House the electronics of a walking exoskeleton, on the wearer's back, indoors. Datum is the centre of the mounting face; x runs to the wearer's right, y up, z rearward.

- Mounting: M5 screws into an upright at x ±12, y -112 and 85.
- Room: battery holders leave 181 mm of width and, with their thumb screws, reach 30 mm rearward. A beam lies 135 mm below; the braking resistor on it spans x ±45 and y -180 to -140, and reaches 20 mm rearward. The resistor's lead enters by the cable gland.
- A lid closes the rear, with M3 screws at x ±79, y ±114.
- Inside, for 2.9 mm tapping screws: main board x ±55, y -93 and -27; computer x -68.5 and 8.5, y -4 and 44; contactor x 23 and 69, y 20; fuses x 22 and 68, y 64. The contactor is 32 mm high.
- Side sockets, M18 with 18 mm plugs: two left, three right.
- A 16 mm emergency stop and a 12 mm switch on top; an M12 cable gland below.

Twenty a year; no mould.

Without a mould, a box with this many accurate holes is best milled from a block of ABS, which also insulates. It measures 180 x 250 x 56 mm, so it just passes between the battery holders.

Walls are 3 mm and the floor 4 mm. The pocket's inner corners have a 7 mm radius, so a stout 14 mm cutter can reach 52 mm deep. Material is left round the lid screws, with 4 mm holes, 8 mm deep, for threaded inserts.

Boards stand on 7 mm posts whose tops are 12 mm from the mounting face, with 2.3 mm pilot holes. The contactor then ends at 44 mm and leaves 12 mm for wires under the lid.

The side sockets sit at z 40. An 18 mm plug there starts at z 31, just behind the battery holders. They are at y -70 and 85 on both sides, with the fifth at y 0 on the right. Stop and switch are on the top wall, where an attendant finds them; the gland points down.

The part in FreeCAD (millimetres):

```python
"""Case. z points to the rear and y up."""

import math
import FreeCAD as App
import Part
from FreeCAD import Vector

SIDES = {"left": 1, "right": -1}
CLEAR = {3: 3.4, 4: 4.5, 5: 5.5, 6: 6.6}
CASE = (180, 250, 56)
CASE_R = 18
CASE_WALL = 3
CASE_FLOOR = 4
CASE_SCREWS, LID_SCREWS = [(x, y) for x in (-12, 12) for y in (-112, 85)], [(x, y) for x in (-79, 79) for y in (-114, 114)]
CASE_PORT_Z, CASE_PORTS = 40, {"hip": -70, "battery": 85, "crutch": 0}
SOCKET_HOLE = 18.5
CASE_GLAND = (20, 55)  # z and x of the gland for the braking resistor's lead, in the case's bottom wall
BOSS_TOP, PILOT, INSERT_HOLE, PANEL_HOLE, STOP_HOLE = 12, 2.3, (4, 8), 12.2, 16.5
MAIN_BOARD_AT = (0, -60)
MAIN_BOARD_HOLES = [(x, y) for x in (-55, 55) for y in (-33, 33)]
COMPUTER_AT, COMPUTER_HOLES = (-30, 20), [(x, y) for x in (-38.5, 38.5) for y in (-24, 24)]
CONTACTOR_AT, FUSE_AT, EARS = (46, 20), (45, 64), [(-23, 0), (23, 0)]
STOP_AT, SWITCH_AT = (30, 0), (30, -45)  # in the case's top wall
XY = App.Placement()
YZ = App.Placement(Vector(), App.Rotation(Vector(1, 1, 1), 120))
ZX = App.Placement(Vector(), App.Rotation(Vector(1, 1, 1), -120))


def tangent(a, b):
    """The straight from circle a to circle b. A circle is (x, y, r); r is positive where the path turns left."""
    way = math.atan2(b[1] - a[1], b[0] - a[0]) - math.asin((b[2] - a[2]) / math.dist(a[:2], b[:2]))
    return [Vector(x + r * math.sin(way), y - r * math.cos(way), 0) for x, y, r in (a, b)]


def loop(circles):
    """The face inside a belt that runs round the circles."""
    lines = [tangent(a, b) for a, b in zip(circles, [*circles[1:], circles[0]])]
    edges = []
    for (x, y, r), (_, start), (end, after) in zip(circles, [lines[-1], *lines], lines):
        centre = Vector(x, y, 0)
        middle = centre + (start + end - centre * 2).normalize() * abs(r)
        edges.append(Part.Arc(start, middle, end).toShape())
        edges.append(Part.LineSegment(end, after).toShape())
    return Part.Face(Part.Wire(edges))


def both_halves(half):
    return half + [(-x, y, r) for x, y, r in reversed(half)]


def slab(face, low, high):
    return face.translated(Vector(0, 0, low)).extrude(Vector(0, 0, high - low))


def pegs(plane, spots, d, low, high):
    return [
        Part.makeCylinder(d / 2, abs(high - low), Vector(x, y, min(low, high))).transformed(plane.toMatrix())
        for x, y in spots
    ]


def case_outline():
    x, y = CASE[0] / 2 - CASE_R, CASE[1] / 2 - CASE_R
    return loop(both_halves([(x, -y, CASE_R), (x, y, CASE_R)]))


def shifted(spots, at):
    return [(x + at[0], y + at[1]) for x, y in spots]


CASE_BOSSES = shifted(MAIN_BOARD_HOLES, MAIN_BOARD_AT) + shifted(COMPUTER_HOLES, COMPUTER_AT) + shifted(EARS, CONTACTOR_AT) + shifted(EARS, FUSE_AT)
CASE_SOCKETS = [(side, y) for side in SIDES for name, y in CASE_PORTS.items() if name != "crutch" or side == "right"]

wide, high, deep = CASE
x, y, (sx, sy) = wide / 2 - CASE_WALL - 7, high / 2 - CASE_WALL - 7, LID_SCREWS[-1]
corner = [(x, sy - 14, 7), (sx, sy, -6), (sx - 14, y, 7)]

case = slab(case_outline(), 0, deep)
case = case.cut(slab(loop(both_halves([(a, -b, r) for a, b, r in reversed(corner)] + corner)), CASE_FLOOR, deep))
case = case.fuse(pegs(XY, CASE_BOSSES, 7, 0, BOSS_TOP)).removeSplitter()

holes = pegs(XY, LID_SCREWS, INSERT_HOLE[0], deep - INSERT_HOLE[1], deep)
holes += pegs(XY, CASE_BOSSES, PILOT, CASE_FLOOR - 1, BOSS_TOP)
holes += pegs(XY, CASE_SCREWS, CLEAR[5], 0, CASE_FLOOR)
for side, level in CASE_SOCKETS:
    holes += pegs(YZ, [(level, CASE_PORT_Z)], SOCKET_HOLE, 0, -SIDES[side] * wide)  # panel hole of a size 3 push-pull socket
holes += pegs(ZX, [CASE_GLAND], PANEL_HOLE, -high, CASE_WALL - high / 2)
holes += pegs(ZX, [STOP_AT], STOP_HOLE, high / 2 - CASE_WALL, high)  # panel hole of a 16 mm emergency stop
holes += pegs(ZX, [SWITCH_AT], PANEL_HOLE, high / 2 - CASE_WALL, high)

result = case.cut(holes)
Part.show(result)
```
